A motor's start switch must open at about 2,250 r/min. Two flyweights, opposite each other on the shaft, do this by pulling a collar 4 mm rearward; we need the weight.

It swings on a 3 mm rivet, whose axis lies 32 mm from the shaft's and square to it, between two carrier ears 18.6 mm apart. Take this pivot as the datum. At rest the weight must engage the collar's groove, 4.4 mm wide, 6.5 mm inward of the pivot. The groove's rear flange is 1.8 mm thick and reaches within 4.2 mm of the pivot. Behind it the collar is a plain cylinder of 22.2 mm radius, on which the weight may rest.

A spring holds the collar forward with 38 N, and a contact leaf pushes against it with a few newtons. The carrier's web is 20 mm behind the pivot. Fixed windings begin 39.7 mm from the shaft axis. The switch should snap, not creep. We use 40,000 weights a year.

The weight is a bell crank: a short finger in the collar's groove and a heavy tail behind the pivot. Its outline is the same over the full 18 mm width, so it can be pressed from steel powder in one stroke and sintered, with the 3.2 mm pivot hole included.

It weighs 14.7 g, with its centre of mass 27.8 mm from the shaft axis and 5 mm behind the pivot. At 2,250 r/min (236 rad/s) that gives 0.0147 x 236² x 0.0278 = 22.8 N, and 22.8 x 5 / 6.5 = 17.5 N at the finger. Two weights pull with 35 N, about what spring and leaf leave to overcome.

As the tail swings out by 38°, the mass gains radius and lever while the finger loses lever. The pull nearly doubles, so the collar snaps through.

The finger's end is a 4 mm round, which rolls in the groove without jamming. A notch clears the rear flange. At rest, the flat heel lies on the collar.

The part in FreeCAD (millimetres):

```python
"""Governor weight."""

import FreeCAD as App
import Part
from FreeCAD import Vector

PIVOT_R = 32
FINGER = 6.5
FINGER_R = 2
WEIGHT_L = 14.5
WEIGHT_W = 18
COLLAR_R = 22.2
COLLAR_WALL = 1.8


def outline(points):
    """A polygon, as thick as the weight; a third number rounds that corner."""
    corners = [Vector(p[0], p[1], -WEIGHT_W / 2) for p in points]
    s = Part.Face(Part.makePolygon(corners + corners[:1])).extrude(Vector(0, 0, WEIGHT_W))
    for p in points:
        if len(p) > 2:
            middle = Vector(p[0], p[1], 0)
            s = s.makeFillet(p[2], [e for e in s.Edges if e.CenterOfMass.distanceToPoint(middle) < 1e-4])
    return s


def cylinder(radius, y=0):
    """A cylinder along the pivot's axis, as thick as the weight."""
    return Part.makeCylinder(radius, WEIGHT_W, Vector(0, y, -WEIGHT_W / 2))


def weight():
    """A bell crank about its pivot: x runs to the rear, y outward. Its heel rests on the collar's skirt.
    As it swings out, its mass gains radius and lever while its short finger loses lever: its pull on the collar doubles, and the force
    of spring and leaf grows by two fifths. So it snaps through the whole stroke at 2,250 r/min, and falls back only at about 1,900."""
    heel, hub, neck, notch = COLLAR_R - PIVOT_R, 3.5, (-1, 1.5), FINGER_R + COLLAR_WALL + 1
    body = outline([(neck[0], 0), (neck[0], -FINGER), (neck[1], -FINGER), (neck[1], -hub, 1), (notch, -hub, 1), (notch, heel, 1),
                    (WEIGHT_L, heel, 1), (WEIGHT_L, heel + 3, 1), (2, 2.8)])
    finger = cylinder(FINGER_R, -FINGER)
    finger.rotate(Vector(0, -FINGER, 0), Vector(0, 0, 1), 90)  # the seam lies inside the neck
    return body.multiFuse([cylinder(hub), finger]).removeSplitter().cut(cylinder(1.6))


result = weight()
Part.show(result)
```
